A small quadcopter needs a front cover that holds its fixed camera in line. Use the body's centre as datum, nose toward −x, heights from the ground.

- Camera: holder 8 x 8 mm, front face at x = −14.2; barrel 6.0 mm across, reaching x = −16.1, axis at height 17.3. Foam pushes it forward lightly.
- Body: front wall at x = −14.3 up to height 20.1, then leaning back by 14°; above it a domed deck of 120 mm radius, peak at 24.7. Below the cover the battery bay stands out to x = −15.0, with its top at 12.8.
- The upper shell's front wall has a notch 10.6 mm wide, top at 21.4, shared with the camera.
- A light disc, 4.1 mm across, stands on the deck at x = −4.5 and must show through.
- A folded motor pod of 4 mm radius rests at x = −20.7, y = 1.7, and must not touch.
- Must stay on in 1 m falls.
- Yearly need: 300,000.

Only 2.4 mm lies between the body's front wall and the folded pod, so the cover is shallow. Its face is at x = −16.2, and a 0.25 mm bezel leaves about 0.26 mm to the pod.

The camera stops against a collar behind the face. A 6.1 mm bore centres the barrel, with a lead-in at the back because the nose slides on over it.

A tongue 8 mm wide and 1 mm thick runs back over the deck and round the light disc. It gives the glue a long bond, where the front edge alone would be narrow. Two keys enter the shell's notch beside the camera and bar the nose from lifting.

It is moulded in ABS, like a shell with a 1.1 mm face. Two slides form the face, the bore, the hollow and the keys. A hollow that ended at 22.3, just over the keys, would leave a solid bar up to 2.5 mm thick above it, more than twice the face, with sink marks in plain view. So the hollow runs up to 23.6, just under the deck's front edge, which leaves about 1.2 mm over it.

The model, in CadQuery:

```python
"""Nose."""

import cadquery as cq

WALL = 1.0
BELLY_Z = 11.8
SEAM_Z = 20.1
CROWN_Z = 24.7
CROWN_R = 120
BODY_X = 14.3
SKIRT_Z, SKIRT_X = 24.9, 13.1
DISC_X = -4.5
DISC_D = 4.1
PLAY = 0.12
NOSE_X, NOSE_Y, NOSE_Z, CHIN_R = -16.2, 7.2, 12.9, 4.5
TONGUE_Y, TONGUE_FLARE = 4.0, (-13.2, -9.9)
NOSE_KEY_Y, HOLLOW_Z = 5.3, 23.6  # half the width of the shell's notch; the hollow's top, which leaves an even wall over it
CAMERA_Z, BARREL_D, BEZEL_D, BEZEL_H = 17.3, 6.0, 7.4, 0.25
CAMERA_W = 8.0
CAMERA_FRONT = -14.2
BARREL_PLAY = 0.05


def crown(lift=0.0):
    """The ball of which the deck is a cap, grown by lift."""
    plane = cq.Plane(origin=(0, 0, CROWN_Z - CROWN_R), xDir=(0, 0, -1), normal=(0, 1, 0))
    return cq.Workplane(plane).sphere(CROWN_R + lift)


def nose_front(x, length, inset=0.0, top=CROWN_Z + 2):
    """The nose as seen from ahead, drawn out backwards from x."""
    y, z = NOSE_Y - inset, NOSE_Z + inset
    block = (
        cq.Workplane("XY", origin=(x, 0, z))
        .box(length, 2 * y, top - z, centered=(False, True, False))
        .edges("|X and <Z")
        .fillet(CHIN_R - inset)
    )
    if inset > 0:
        block = block.edges("|X and >Z").fillet(inset)
    return block


def behind_nose(reach=NOSE_Y + 1):
    """The shells, as the nose lies against them."""
    x = -BODY_X - 0.03
    return (
        cq.Workplane("XZ")
        .polyline([(x, BELLY_Z), (reach, BELLY_Z), (reach, SKIRT_Z), (-SKIRT_X - 0.03, SKIRT_Z), (x, SEAM_Z)])
        .close()
        .extrude(reach, both=True)
        .intersect(crown())
    )


def across(x):
    """A workplane square to the camera's axis."""
    return cq.Workplane("YZ", origin=(x, 0, CAMERA_Z))


def cone(x, r1, r2, height):
    """A cone on the camera's axis, from x forwards."""
    return cq.Workplane(obj=cq.Solid.makeCone(r1, r2, height, cq.Vector(x, 0, CAMERA_Z), cq.Vector(-1, 0, 0)))


def make_nose():
    flare0, flare1 = TONGUE_FLARE
    nose = nose_front(NOSE_X, -NOSE_X + 1).intersect(crown(WALL))
    nose = nose.faces("%SPHERE").edges("<Y or >Y").fillet(1.5)
    nose = nose.faces("<X").edges().fillet(1.3)
    outline = (
        cq.Workplane("XY", origin=(0, 0, BELLY_Z))
        .moveTo(NOSE_X - 1, -NOSE_Y - 0.5)
        .lineTo(flare0 - 0.5, -NOSE_Y - 0.5)
        .lineTo(flare1, -TONGUE_Y)
        .lineTo(DISC_X, -TONGUE_Y)
        .threePointArc((DISC_X + TONGUE_Y, 0), (DISC_X, TONGUE_Y))
        .lineTo(flare1, TONGUE_Y)
        .lineTo(flare0 - 0.5, NOSE_Y + 0.5)
        .lineTo(NOSE_X - 1, NOSE_Y + 0.5)
        .close()
        .extrude(CROWN_Z)
        .edges(
            cq.selectors.BoxSelector(
                (flare1 - 0.1, -TONGUE_Y - 0.1, BELLY_Z),
                (flare1 + 0.1, TONGUE_Y + 0.1, BELLY_Z + CROWN_Z),
            )
        )
        .fillet(1.2)
    )
    nose = (
        nose.intersect(outline)
        .cut(behind_nose())
        .cut(nose_front(NOSE_X + WALL + 0.1, 3, 1.1, HOLLOW_Z))
    )

    # Collar against which the camera's holder stops
    nose = nose.union(across(NOSE_X + WALL).circle(CAMERA_W / 2).extrude(CAMERA_FRONT - NOSE_X - WALL))

    # Bezel and bore for the lens barrel
    nose = (
        nose.union(cone(NOSE_X, BEZEL_D / 2, BEZEL_D / 2 - BEZEL_H, BEZEL_H))
        .union(across(NOSE_X).circle(BEZEL_D / 2).extrude(WALL / 2))
        .cut(across(NOSE_X).circle(BARREL_D / 2 + BARREL_PLAY).extrude(2.5, both=True))
        .cut(cone(CAMERA_FRONT, BARREL_D / 2 + 0.3, BARREL_D / 2, 0.3))
    )
    nose = nose.cut(
        cq.Workplane("XY", origin=(DISC_X, 0, CROWN_Z)).circle(DISC_D / 2 + 0.2).extrude(2, both=True)
    )

    # Two keys enter the upper shell's notch beside the camera, and bar the nose from lifting
    inner, outer, tip = CAMERA_W / 2 + PLAY, NOSE_KEY_Y - PLAY / 2, WALL - BODY_X
    key = (
        cq.Workplane("XY", origin=(0, 0, SEAM_Z + PLAY))
        .polyline([(NOSE_X + WALL, inner), (tip, inner), (tip, outer - 0.25), (tip - 0.4, outer), (NOSE_X + WALL, outer)])
        .close()
        .extrude(CAMERA_Z + CAMERA_W / 2 - SEAM_Z - PLAY / 2)
    )
    return nose.union(key).union(key.mirror("XZ"))


result = make_nose()
```
